A drone's nose light shines out through an opening in its round body. This part is the clear window.

- The body wall is a cylinder about an upright axis, from radius 175.7 to 177.5 mm. Its opening is an almond of two arcs, 84.6 mm wide and 34.4 mm high.
- A trim frame fills the edge of that opening from outside and is glued to this part. The frame leaves an almond of 64.5 × 21 mm free.
- Behind it, a reflector with a cylindrical face of radius 174.5 mm is screwed to the body and presses this part against the wall's inner face.
- The outside should be flush with the body.
- It sees sun, rain splashes when parked, and air flow; no other load.
- 50 a year.

The window has to pass light, fill the trim frame and be held without screws of its own. I give it a step. A flange 93 × 40 mm lies behind the wall, over 4 mm wider than the opening at each end and nearly 3 mm taller above and below, so it can't come out forwards. The flange is 1.2 mm thick, exactly the gap between wall and reflector, which clamp it all round.

The raised middle is an almond of 63.9 × 20.6 mm, so it enters the trim frame with 0.2 to 0.3 mm to spare. It is 3 mm thick there and ends at radius 177.5 mm, flush with the body. The ring of flange left around it is the glue face for the frame.

Front and back follow the body's curve, which would make a costly polished mould for 50 pieces. I print it in clear resin and polish it. Left bare, such resin yellows and turns brittle in the sun, so the front of the raised middle then gets a clear lacquer that blocks UV. The flange is masked, to keep its thickness and a bare face for the glue.

CAD program (CadQuery, mm):

```python
"""Headlight lens."""

import cadquery as cq

BODY_R = 177.5
WALL = 1.8
EAVES = 89
EYE_W, EYE_H, EYE_Z, EYE_RIM, BEZEL_W = 84, 34, 34, 3, 6.5


def cylinder(r):
    """A cylinder about z, from the ground to the eaves."""
    return cq.Workplane("XY").circle(r).extrude(EAVES)


def eye(grow, y):
    """The headlight's almond, on a plane across the nose."""
    w, h = EYE_W / 2 + 1.5 * grow, EYE_H / 2 + grow
    return (
        cq.Workplane("XZ", origin=(0, y, 0))
        .moveTo(-w, EYE_Z)
        .threePointArc((0, EYE_Z + h), (w, EYE_Z))
        .threePointArc((0, EYE_Z - h), (-w, EYE_Z))
        .close()
    )


flange = eye(EYE_RIM, -BODY_R).extrude(-15).intersect(cylinder(BODY_R - WALL))
lens = (
    eye(-BEZEL_W - 0.2, -BODY_R - 1)
    .extrude(-15)
    .intersect(cylinder(BODY_R))
    .union(flange)
    .cut(cylinder(BODY_R - WALL - 1.2))
)

result = lens
```
